This part passes a servo's turning to a robot's push-on wheel. All positions are along the axle, from the robot's middle.

- It is fixed for good to a knurled brass horn: 9 mm across from 35.1 to 41, 7.5 mm to 54.45, then 6.6 mm to 57.95.
- The servo's fixed nose ends at 34.8 and must not rub.
- It turns inside a 20 mm hole in the body.
- The wheel's socket, in a face at 43.5, is a tapered hexagon, 12.15 mm across flats at 43.3 and 11.15 mm at 56, with rounded corners.
- The wheel screw presses the hub's web inward against this part at 56.
- Torque 0.44 N m at stall, both ways. Wheels come off and on by hand.
- 8,000 a year, for indoor use.

Since the horn must never come loose, I mould ABS round it. Torque on the 7.5 mm knurled body is 0.44 / 0.00375 = 117 N, spread over 10 mm of length, about 0.5 MPa. The wheel screw pushes the coupler toward the servo, and the horn's two shoulders stop it.

The drive is a hexagon 12 mm across flats, tapering to 11 mm: 0.15 mm under the socket all along, so it goes in easily and draws from the mould. Its tip ends at 56, where the hub's web seats, with a 0.4 mm chamfer to find the socket.

Behind it is a round base, 18 mm across at the back, about 1 mm clear of the body's hole. It starts at 35.5, 0.7 mm off the servo's nose. Solid, the base would be 4.5 mm thick round the horn and would sink, so a ring groove 5.2 mm deep cores it to two walls of about 1.5 mm.

The model, in FreeCAD:

```python
"""Coupler."""

import math
import FreeCAD as App
import Part
from FreeCAD import Vector

TRACK = 112
CUP_Z = 2
SERVO_NOSE = 34.8
COUPLER_D, COUPLER_BACK, COUPLER_STEP = 18, 35.5, 43.3
COUPLER_END = TRACK / 2
HEX_ROOT = 12
HEX_TIP = 11
HUB_NIP = 0.05                                              # the wheel screw squeezes the hub by this much, then stops on the horn
HORN_BACK = SERVO_NOSE + 0.3
HORN_END = COUPLER_END + CUP_Z - HUB_NIP
HORN_HEAD_D, HORN_HEAD_END, HORN_D, HORN_NOSE_D = 9, 41, 7.5, 6.6
HORN_NOSE_L = 3.5
DRAFT = 1


def edges_at(shape, z):
    return [e for e in shape.Edges if abs(e.CenterOfMass.z - z) < 1e-4]


def post(d, tip, root, draft=DRAFT):
    """A round boss or core pin, d across at its tip and growing toward its root."""
    wide = d + 2 * abs(root - tip) * math.tan(math.radians(draft))
    return turned([(0, tip), (d / 2, tip), (wide / 2, root), (0, root)])


def turned(profile):
    """A profile of (radius, z) revolved about z."""
    points = [Vector(r, 0, z) for r, z in profile]
    face = Part.Face(Part.makePolygon(points + points[:1]))
    return face.revolve(Vector(0, 0, 0), Vector(0, 0, 1), 360)


def rounded_hexagon(across, rounding, z):
    """A hexagonal wire, across its flats, with a flat facing +x and rounded corners."""
    def polar(radius, angle):
        a = math.radians(angle)
        return Vector(radius * math.cos(a), radius * math.sin(a), 0)

    corners = []
    for angle in range(30, 390, 60):
        center = polar((across / 2 - rounding) / math.cos(math.radians(30)), angle) + Vector(0, 0, z)
        corners.append([center + polar(rounding, angle + turn) for turn in (-30, 0, 30)])
    edges = []
    for i, corner in enumerate(corners):
        edges.append(Part.Arc(*corner).toShape())
        edges.append(Part.LineSegment(corner[2], corners[(i + 1) % 6][0]).toShape())
    return Part.Wire(edges)


def hexagon(grow, root, tip):
    """The coupler's tapered drive, grow wider across its flats."""
    wires = [rounded_hexagon(across + grow, 0.8 + grow / 2, z)
             for across, z in ((HEX_ROOT, root), (HEX_TIP, tip))]
    return Part.makeLoft(wires, True, True)


def horn_outside():
    return turned([(0, HORN_BACK), (HORN_HEAD_D / 2, HORN_BACK), (HORN_HEAD_D / 2, HORN_HEAD_END), (HORN_D / 2, HORN_HEAD_END), (HORN_D / 2, HORN_END - HORN_NOSE_L),
                   (HORN_NOSE_D / 2, HORN_END - HORN_NOSE_L), (HORN_NOSE_D / 2, HORN_END - 0.2), (HORN_NOSE_D / 2 - 0.2, HORN_END), (0, HORN_END)])


body = post(COUPLER_D - 0.3, COUPLER_STEP, COUPLER_BACK)
body = body.makeChamfer(0.6, edges_at(body, COUPLER_STEP))
drive = hexagon(0, COUPLER_STEP, COUPLER_END)
drive = drive.makeChamfer(0.4, edges_at(drive, COUPLER_END))
coupler = body.fuse(drive).removeSplitter()
coupler = coupler.cut(turned([(5.9, COUPLER_BACK), (7.5, COUPLER_BACK), (7.35, COUPLER_STEP - 2.6), (6.05, COUPLER_STEP - 2.6)]))  # cored
coupler = coupler.cut(horn_outside())

result = coupler
Part.show(result)
```
